The elbow motor of a carton-handling arm sits in a round well, and this part closes the gap round it so that torn cardboard can't fall in. Measured from the motor's axis, the well's mouth is 162 mm across in a flat face 188 mm across, with four M4 threads on a 172 mm circle; the motor's round end, 82 mm across, stands 30 mm out of that face and doesn't turn. There is no load beyond a knock from a carton, the air is dusty at 0 to 45 °C, and 400 are needed a year.

Nothing here calls for a formed shape: the motor's end passes through the cover, so a flat ring does the job. I cut it by laser from 2 mm aluminium 5052 sheet, with its four 4.5 mm screw holes in the same cut, so it needs no tool of its own.

The outside is 184 mm. That covers the well's mouth by 11 mm all round and stays 2 mm inside the edge of the face, where nothing can catch under it. The bore is 85 mm, which leaves 1.5 mm round the motor, so the ring goes on without touching it even when the screws sit to one side in their holes. The gap keeps scraps out but not fine dust; a tight fit would need a rubber lip.

CAD program (build123d, mm):

```python
"""Elbow motor cover."""

import math
from typing import NamedTuple
from build123d import *

PITCH = {3: 0.5, 4: 0.7, 5: 0.8, 6: 1, 8: 1.25, 10: 1.5, 12: 1.75, 16: 2}
CLEAR = {3: 3.4, 4: 4.5, 5: 5.5, 6: 6.6, 8: 9, 10: 11, 12: 13.5, 16: 18}
HEAD = {3: 5.5, 4: 7, 5: 8.5, 6: 10, 8: 13, 10: 16, 12: 18, 16: 24}  # ISO 4762


def polar(r, angle):
    return r * math.cos(math.radians(angle)), r * math.sin(math.radians(angle))


def circle_of(d, count, start=0):
    return [polar(d / 2, start + 360 * k / count) for k in range(count)]


def tangents(circles):
    """For circles (x, y, r) in anticlockwise order: the angles at which a band round them meets and leaves each."""
    leave = [math.degrees(math.atan2(b[1] - a[1], b[0] - a[0]) - math.acos((a[2] - b[2]) / math.dist(a[:2], b[:2]))) for a, b in zip(circles, circles[1:] + circles[:1])]
    return [(leave[k - 1], leave[k - 1] + (leave[k] - leave[k - 1]) % 360) for k in range(len(circles))]


def band(circles, plane=Plane.XY):
    """The sketch inside a band laid round circles."""
    arcs = [[Vector(x, y) + Vector(*polar(r, t)) for t in (a, (a + b) / 2, b)] for (x, y, r), (a, b) in zip(circles, tangents(circles))]
    with BuildSketch(plane) as sketch:
        with BuildLine():
            for arc, after in zip(arcs, arcs[1:] + arcs[:1]):
                ThreePointArc(*arc)
                Line(arc[2], after[0])
        make_face()
    return sketch.sketch


def pad(circles, plane, height, draft=0, edge=0, mode=Mode.ADD):
    """Extrudes a band from a plane, with draft and a rounded far edge."""
    with BuildPart(mode=Mode.PRIVATE) as block:
        extrude(band(circles, plane), amount=height, dir=plane.z_dir, taper=draft)
        if edge:
            fillet(block.faces().sort_by(Axis(plane.origin, plane.z_dir))[-1].edges(), edge)
    add(block.part, mode=mode)


def turned(profile, plane=Plane.XY, mode=Mode.ADD):
    """Revolves a closed profile of (diameter, height) or (diameter, height, fillet) about the plane's normal."""
    with BuildSketch(Plane(plane.origin, x_dir=plane.x_dir, z_dir=-plane.y_dir), mode=Mode.PRIVATE) as half:
        with BuildLine():
            Polyline(*[(p[0] / 2, p[1]) for p in profile], close=True)
        make_face()
        for d, z, r in (p for p in profile if len(p) > 2):
            fillet(half.vertices().sort_by_distance((d / 2, z, 0))[0], r)
    revolve(half.sketch, axis=Axis(plane.origin, plane.z_dir), mode=mode)


STOCK = 3  # left on a casting wherever it is machined


class Holes(NamedTuple):
    """Like holes that go down from a plane. kind: "drill", "tap" or "ream"; sunk: diameter and height of a counterbore above the plane."""
    plane: Plane
    points: list
    d: float
    depth: float
    kind: str = "drill"
    blind: bool = False
    sunk: tuple = None
    fine: float = None
    point: float = 140  # of the drill

    @property
    def pitch(self):
        return self.fine or PITCH[self.d]

    @property
    def pilot(self):
        """Diameter and depth of the drilled hole."""
        if self.kind == "tap":
            return self.d - self.pitch, self.depth + 3 * self.pitch * self.blind
        return (round((self.d - 0.15) / 0.05) * 0.05, self.depth + self.blind) if self.kind == "ream" else (self.d, self.depth)


class Bore(NamedTuple):
    """A stepped bore down from a plane: steps of (diameter, depth), with a lead-in as third number on those that fit."""
    plane: Plane
    steps: list


class Flat(NamedTuple):
    """A face or pocket floor: all that stands on the plane inside a band of circles is cut away, up to a height."""
    plane: Plane
    circles: list
    height: float = STOCK + 1


def cleared(plane, points, d, depth, sunk=0):
    return Holes(plane, points, CLEAR[d], depth, sunk=(math.ceil(HEAD[d] * 1.09), sunk) if sunk else None)


def hole_profile(holes):
    d, deep = holes.pilot
    top = [(0, holes.sunk[1]), holes.sunk, (holes.sunk[0], 0), (holes.d, 0)] if holes.sunk else [(0, 0.1), (holes.d, 0.1)]
    if not holes.blind:
        return [*top, (holes.d, -holes.depth - 0.1), (0, -holes.depth - 0.1)]
    foot = [(holes.d, -holes.depth), (d, -holes.depth), (d, -deep)] if holes.kind == "tap" else [(holes.d, -deep)]
    return [*top, *foot, (0, -deep - d / 2 / math.tan(math.radians(holes.point / 2)))]


def bore_profile(bore):
    profile, top = [(0, 0)], 0
    for d, depth, *lead in bore.steps:
        profile += [(d + 2 * lead[0], top), (d, top - lead[0])] if lead else [(d, top)]
        profile.append((d, top := -depth))
    return [*profile, (0, top)]


def machine(*features):
    """Cuts faces, bores and holes into the part being built."""
    for feature in features:
        if isinstance(feature, Flat):
            pad(feature.circles, feature.plane, feature.height, mode=Mode.SUBTRACT)
        elif isinstance(feature, Bore):
            turned(bore_profile(feature), feature.plane, Mode.SUBTRACT)
        else:
            with BuildPart(mode=Mode.PRIVATE) as hole:
                turned(hole_profile(feature))
            with Locations(*[feature.plane.location * Pos(*point) for point in feature.points]):
                add(hole.part, mode=Mode.SUBTRACT)


def sleeve(bore, outer, z0, z1):
    """The profile of a plain ring, or of a disc if the bore is 0."""
    return [(bore, z0), (outer, z0), (outer, z1), (bore, z1)]


def lathe_part(profile, *features):
    with BuildPart() as part:
        turned(profile)
        machine(*features)
    return part.part


class Key(NamedTuple):
    """DIN 6885 A: shaft, width and height, length, depth in the shaft, depth in the hub."""
    shaft: float
    width: float
    length: float
    sunk: float
    hub: float


ELBOW_KEY = Key(14, 5, 16, 3, 2.3)


class Motor(NamedTuple):
    square: float
    flange: float
    pilot: tuple  # diameter, height
    circle: float
    screw: int
    ends: tuple  # of stator, brake and encoder
    cap: float
    key: Key
    shoulder: float
    shaft_end: float
    end_thread: tuple  # size, depth
    sockets: tuple  # power and encoder: height along the motor, reach from its axis, width

    @property
    def holes(self):
        return circle_of(self.circle, 4, 45)

    @property
    def key_z(self):
        return -(self.shoulder + self.shaft_end) / 2


ELBOW_MOTOR = Motor(110, 12, (95, 3), 130, 8, (78, 113, 146), 82, ELBOW_KEY, 3.5, 27, (4, 14), ((45, 64, 18), (86, 62, 14)))
WELL_POINTS = circle_of(172, 4, 45)
WELL_COVER_D, WELL_COVER_T, WELL_COVER_HOLE = 184, 2, ELBOW_MOTOR.cap + 3

result = lathe_part(sleeve(WELL_COVER_HOLE, WELL_COVER_D, 0, WELL_COVER_T), cleared(Plane.XY.offset(WELL_COVER_T), WELL_POINTS, 4, WELL_COVER_T))
```
